Sizes are in mm, measured forward from the front face of a circuit board and up or down from its upper row of contact holes. This piece fixes eight spring contacts of a plug socket at their roots before they are soldered.

- Contacts: pitch 1.02, alternately at height 0 and −1.1; strip 0.6 wide × 0.45 thick, narrowing to 0.45 wide between 1.8 and 1.4 ahead of the board.
- The strips must be free to flex from 4 ahead of the board.
- Plug force: up to 1.7 N on each contact, upward at its free leg.
- Board: 0.8 holes, soldered from the far side in one pass; the joints must vent.
- Housing: slides over from the front; bay 11.6 wide, roof at +1.05.
- Flame rating UL 94 V-0, service to 60 °C.
- Quantity: 1,000,000 a year.

Eight loose strips at 1.02 mm would be slow to align with their holes, so the carrier is moulded round them. PBT-GF30 V0 suits this: it is stiff, flame rated and withstands nearby soldering better than PC.

The body is 11.4 mm wide, 3.2 mm high and 3 mm deep. It leaves 0.1 mm a side at the mouth of the bay and 0.05 mm under the roof, which therefore backs it up when the plug lifts the contacts. About 0.8 mm of plastic covers the upper strips, and 0.9 mm lies below the lower ones.

Plastic closes behind the step where each strip narrows, so a rearward push cannot slide the contact through. Two feet, 1.2 mm wide, stand on the board outside the holes. Between them the body sits back 0.3 mm to vent the joints. Rounded front corners and a chamfered upper edge lead it into the housing.

CAD program (OpenSCAD, mm):

```openscad
/* Spring carrier. Moulded round the springs' roots

The solid's origin is the middle of its body, 1.5 ahead of the board's front face and 0.6 below the upper row of holes;
+y points to the board, +z up. The places below count from the socket's own origin: there the board's front face
is at y = SEAM_Y and the upper row at z = TAIL_Z[0].
*/

$fn = 96;
eps = 0.01;

PLAY = 0.05;  // room on each side: close,
FIT = 0.1;    // and where moulded pieces must go together
SEAM_Y = 16.8;
WALL = 1.2;
BAY_W = 11.6;
ROOF_Z = 14.85;
CARRIER_L = 3;
CARRIER_H = 3.2;
STAND_OFF = 0.3;
CARRIER_AT = [0, SEAM_Y - CARRIER_L / 2, ROOF_Z - PLAY - CARRIER_H / 2];
CORNER_R = 0.6;
CHAMFER = 0.3;
PITCH = 1.02;  // RJ45
PIN_X = [for (n = [0:7]) (n - 3.5) * PITCH];
SPRING_W = 0.6;
SPRING_T = 0.45;
CONTACT_W = 0.45;
SHOULDER_Y = [15, 15.4];  // the tail steps in here, which keys it in the carrier
TAIL_Z = [13.8, 12.7];    // odd and even pins

// An outline from its right flank.
function both_sides(flank) =
    concat(flank, [for (i = [len(flank) - 1:-1:0]) [-flank[i][0], flank[i][1]]]);

// Origin at CARRIER_AT. It stands on the board on two feet and bears on the housing's roof
module carrier_body() {
    side = BAY_W / 2 - FIT;
    rear = CARRIER_L / 2;
    top = CARRIER_H / 2;

    difference() {
        // the top is chamfered along the sides and round the corners away from the board
        hull() {
            translate([0, rear, 0])
                rotate([90, 0, 0])
                    linear_extrude(CARRIER_L - CORNER_R)
                        polygon(both_sides([
                            [side, -top], [side, top - CHAMFER], [side - CHAMFER, top]]));
            for (x = [-1, 1] * (side - CORNER_R))
                translate([x, CORNER_R - rear, 0]) {
                    translate([0, 0, -top])
                        cylinder(h = CARRIER_H - CHAMFER, r = CORNER_R);
                    translate([0, 0, top - CHAMFER])
                        cylinder(h = CHAMFER, r1 = CORNER_R, r2 = CORNER_R - CHAMFER);
                }
        }

        // gap between the feet
        linear_extrude(CARRIER_H + 2 * eps, center = true)
            polygon(both_sides([
                [side - WALL + eps, rear + eps], [side - WALL - STAND_OFF, rear - STAND_OFF]]));
    }
}

// The straight tail of a spring, long enough to pass right through the carrier.
module spring_tail() {
    wide = SPRING_W / 2;
    narrow = CONTACT_W / 2;
    start = SHOULDER_Y[0];
    end = SHOULDER_Y[1];

    linear_extrude(SPRING_T, center = true)
        polygon(both_sides([
            [wide, SEAM_Y - 2 * CARRIER_L], [wide, start], [narrow, end], [narrow, SEAM_Y + CARRIER_L]]));
}

difference() {
    carrier_body();
    for (n = [0:len(PIN_X) - 1])
        translate([PIN_X[n], 0, TAIL_Z[n % 2]] - CARRIER_AT)
            spring_tail();
}
```
